A 1.3 m humanoid robot needs a left hand that looks like a relaxed human one, palm toward the thigh, and has no driven fingers. It must not hurt people who stand close, nor break when the robot falls on it. It fits on a metal stem, 24 mm in diameter and 22 mm long, which stands out of a flange 43 mm across; the flange's face, 41 mm across inside its chamfer, is the datum. A load of 2 kg may be hung or strapped on about 40 mm below that face. The arm swings fast, indoors. 1,000 left hands are made a year.

With nothing to drive inside, the whole hand can be soft. It is compression-moulded in EPDM in one piece, with palm, thumb and four fingers, about 135 mm from flange to fingertips. The fingers are 12 to 14 mm thick at the root, the thumb 18. They bend slightly toward the palm, are flattened a little, and end in round tips.

A 24.1 mm socket, 22.5 mm deep, takes the stem with room for adhesive. The bond has π × 24 × 22 = 1,660 mm², so 20 N pull on it with only 0.012 MPa.

Below the socket a hollow runs on into the palm and narrows toward its end at 56 mm. It leaves about 8 mm of rubber toward the palm and toward the back of the hand, and it saves weight at the end of the arm. Beside it, the ball of the thumb stays solid and about 25 mm thick. This cures last, so the time in the mould must be set by it. Because socket and hollow only get narrower, one core forms both and pulls out through the wrist.

The model, in CadQuery:

```python
"""Left hand. The origin lies on the stem's axis, 10 mm above the flange's face; the fingers point to -z, the thumb's side to +x and the palm to -y."""

import math
import cadquery as cq


def outline(z, back, front, half, full_x, full_y):
    """A level section of a lofted body, as two splines that meet at the middle of its sides."""
    def spot(t):
        c, s = math.cos(t), math.sin(t)
        x, y = math.copysign(abs(round(c, 12)) ** (2 / full_x), c), math.copysign(abs(round(s, 12)) ** (2 / full_y), s)
        return cq.Vector((back + front) / 2 + (front - back) / 2 * x, half * y, z)

    edges = []
    for start in (math.radians(90), math.radians(270)):
        fine = [spot(start + k * math.pi / 100) for k in range(101)]
        run = [0]
        for a, b in zip(fine, fine[1:]):
            run.append(run[-1] + (b - a).Length)
        points = [fine[0]]
        for k in range(1, 14):
            s = run[-1] * k / 14
            i = sum(r <= s for r in run) - 1
            points.append(fine[i] + (fine[i + 1] - fine[i]) * ((s - run[i]) / (run[i + 1] - run[i])))
        points.append(fine[-1])
        way = cq.Vector(-math.sin(start), math.cos(start), 0) * (run[-1] / 14)
        edges.append(cq.Edge.makeSpline(points, tangents=[way, way * -1], parameters=list(range(15)), scale=False))
    return cq.Wire.assembleEdges(edges)


def even(rows, count):
    """Rows at even steps, on curves that pass through the given ones and never overshoot them."""
    steps = [math.hypot(b[0] - a[0], max(abs(v - u) for u, v in zip(a[1:4], b[1:4]))) for a, b in zip(rows, rows[1:])]
    rates = [[(v - u) / h for u, v in zip(a, b)] for a, b, h in zip(rows, rows[1:], steps)]
    slopes = [rates[0], *([2 * p * q / (p + q) if p * q > 0 else 0 for p, q in zip(a, b)] for a, b in zip(rates, rates[1:])), rates[-1]]
    out = []
    for i in range(count):
        s, k = i * sum(steps) / (count - 1), 0
        while k < len(steps) - 1 and s > steps[k]:
            s, k = s - steps[k], k + 1
        t, h = s / steps[k], steps[k]
        out.append([(1 + 2 * t) * (1 - t) ** 2 * a + t * (1 - t) ** 2 * h * p + t * t * (3 - 2 * t) * b + t * t * (t - 1) * h * q for a, b, p, q in zip(rows[k], rows[k + 1], slopes[k], slopes[k + 1])])
    return out


def body(rows, count=20):
    """A smooth solid through the rows."""
    return cq.Solid.makeLoft([outline(*r) for r in even(rows, count)])


Y = cq.Vector(0, 1, 0)

CUFF = 10
STEM = 24
STEM_LONG = 22
PALM_ROWS = [(-80, -19, 40, 8, 4, 4), (-68, -22, 41, 11.5, 3.4, 3.4), (-46, -23, 39, 14, 2.8, 2.8), (-26, -21, 29, 16, 2.3, 2.3), (-CUFF, -19.2, 20, 17.8, 2, 2)]
FINGERS = [
    (9, (19, -3, -32), (34, -8, -56), (40, -14, -78), (34, -20, -98)),
    (7, (31, 0, -70), (32, 0, -102), (35, -5, -122), (40, -14, -134)),
    (7, (17, 0, -70), (17.5, 0, -105), (20, -6, -127), (25, -16, -139)),
    (6.7, (3, 0, -70), (3, 0, -103), (5, -6, -124), (10, -16, -136)),
    (6.2, (-11, 0, -70), (-11, -1, -97), (-9.5, -6, -114), (-6, -15, -125))]


def finger(radius, *joints):
    """Tapering bones with flattened sides, a little fuller at each knuckle, and a round tip."""
    joints, sections = [cq.Vector(*joint) for joint in joints], []
    bones = [(b - a).normalized() for a, b in zip(joints, joints[1:])]
    for k, bone in enumerate(bones):
        sections += [(joints[k] + (joints[k + 1] - joints[k]) * t, bone if t else bone + bones[max(k - 1, 0)], radius * (1 - 0.06 * (k + t)) - 0.2 * (t > 0)) for t in (0, 0.33, 0.67)]
    tip = radius * (1 - 0.06 * len(bones)) - 0.2
    sections += [(joints[-1] + bones[-1] * (tip * math.sin(a)), bones[-1], tip * math.cos(a)) for a in map(math.radians, (0, 28, 52, 74))]
    return cq.Solid.makeLoft([
        outline(0, -0.92 * r, 0.92 * r, r, 2.4, 2.4).moved(cq.Location(cq.Plane(at, Y.cross(way), way)))
        for at, way, r in sections])


def hand_core():
    """The socket for the metal stem, and the hollow that thins the middle of the palm."""
    floor = -CUFF - STEM_LONG - 0.5
    hollow = (
        cq.Workplane("XY", origin=(0, 0, floor))
        .slot2D(23, 14)
        .workplane(offset=-66 - floor)
        .moveTo(2.25, 0)
        .slot2D(17.5, 7)
        .loft(ruled=True)
    )
    return cq.Workplane("XY", origin=(0, 0, floor)).circle((STEM + 0.1) / 2).extrude(-floor).union(hollow)


def hand_body():
    hand = cq.Workplane(obj=body(PALM_ROWS, count=10))
    for digit in FINGERS:
        hand = hand.union(cq.Workplane(obj=finger(*digit)))
    return hand.cut(hand_core())


result = hand_body()
```
